Radiators travel stacked on their long edges. This is the stiff core of a soft support that lies in the gap between one radiator and the next.

- The gap is 36 mm high. Above and below it are the edges of 33 steel panels, each 2.4 mm thick, at 0 to 1,280 mm along the support, every 40 mm. Upper and lower edges line up.
- A foam sleeve with a 10 mm wall surrounds the core and should be squeezed to 6 mm under the edges.
- Rods of 8 mm run alongside in the gap, their axes 45 mm from the support's centreline: the lower one on one side, the upper one on the other. The sleeve must fit between them.
- Load: up to 6.5 kN, spread over the panels.
- Used for one journey. 3,000 a year.

The upper and lower panel edges line up, so the load passes straight through and the core is only crushed, not bent. Cheap softwood will do. Each panel brings 6,500 / 33 = 197 N. Even if the foam spread nothing, that is 197 / (48 × 2.4) = 1.7 MPa across the grain, which pine can stand for a journey.

The height follows from the gap: 36 mm less two layers of foam at 6 mm leaves 24 mm. For the width I take a stock 48 mm lath. In its sleeve it is 68 mm wide and keeps 7 mm from the rod on either side, so the rods stop it wandering but do not pinch it. Laid flat, it cannot roll.

Sawn to 1,300 mm, it reaches nearly 9 mm past the outermost panels at both ends.

CAD program (FreeCAD, mm):

```python
"""Bearer, along z from its end, which lies 10 mm before the middle of the first panel's thickness: the brief's 0 is at z = 10."""

import FreeCAD as App
import Part
from FreeCAD import Vector

PANELS, PITCH = 33, 40
BANK = (PANELS - 1) * PITCH
BATTEN_L = BANK + 40
BEARER_W, BEARER_H = 48, 24
WRAP_T = 10
BEARER_L = BATTEN_L - 2 * WRAP_T

bearer = Part.makeBox(BEARER_W, BEARER_H, BEARER_L,
                      Vector(-BEARER_W / 2, -BEARER_H / 2, 0))

result = bearer
Part.show(result)
```
